The screw nut that raises and lowers a robot's tool shaft must be held over the open top of the forearm. Measured from the shaft's axis, the forearm offers three pillars with M4 threads at 48.5 mm radius, at 70°, 180° and 290°; their inner sides are bored to Ø88, 10 mm deep. A belt leaves toward 0°.

The nut's bearing ring has a Ø54 pilot 12 mm long, a Ø73 flange and six screw holes on a 62 mm circle, the first at 30°. A pulley under the nut, Ø61 over its flange, turns 15 mm below the flange's seat. The cover leaves Ø108. The shaft pushes or pulls with up to 400 N. Annual quantity: 400.

I turn this from 6061, since a good fit between two diameters is the whole task. A Ø105 × 5 mm disc lies on the pillars and stays inside the cover. Under it a spigot 9 mm deep fits the Ø88 bore with 0.03 mm of play and centres the nut.

The Ø54 bore runs through both, 14 mm in all. It supports the full 12 mm of the bearing's pilot and still leaves 1 mm above the pulley. The six M4 threads also run through the full 14 mm.

Only three screws hold the plate, because the belt needs the fourth side open; 400 N puts about 150 N on the most loaded one. The pulley, at Ø61, can't pass the Ø54 bore, but it does pass the Ø88 one. So nut, plate and pulley are joined on the bench and lowered in together.

The model, in CadQuery:

```python
"""Nut plate."""

import math
import cadquery as cq

FIT = 0.03
LEAD_IN = 0.5
THREAD = {3: (0.5, 2.5, 3.4), 4: (0.7, 3.3, 4.5), 5: (0.8, 4.2, 5.5), 6: (1, 5, 6.6), 8: (1.25, 6.8, 9)}


def polar(r, angle, x=0):
    return x + r * math.cos(math.radians(angle)), r * math.sin(math.radians(angle))


def clear(d):
    return THREAD[d][2]


NUT_PLATE_D, NUT_PLATE_T, NUT_PLATE_PILOT, NUT_PLATE_PILOT_H, NUT_PLATE_R = 105, 5, 88, 9, 48.5
NUT_RING_D = 54
NUT_PCD = 62
NUT_PLATE_HOLES = [polar(NUT_PLATE_R, a) for a in (-70, 70, 180)]

plate = (
    cq.Workplane("XY")
    .circle(NUT_PLATE_D / 2)
    .extrude(NUT_PLATE_T)
    .faces("<Z")
    .edges()
    .chamfer(LEAD_IN)
    .faces("<Z")
    .workplane()
    .circle((NUT_PLATE_PILOT - FIT) / 2)
    .extrude(NUT_PLATE_PILOT_H)
    .faces(">Z")
    .workplane()
    .hole(NUT_RING_D)
    .faces("<Z or >Z")
    .edges()
    .chamfer(LEAD_IN)
)

# threads stand at their major diameter
plate = (
    plate.faces(">Z")
    .workplane(origin=(0, 0, NUT_PLATE_T))
    .pushPoints(NUT_PLATE_HOLES)
    .hole(clear(4))
    .faces(">Z")
    .workplane(origin=(0, 0, NUT_PLATE_T))
    .polarArray(NUT_PCD / 2, 30, 360, 6)
    .hole(4)
)

result = plate
```
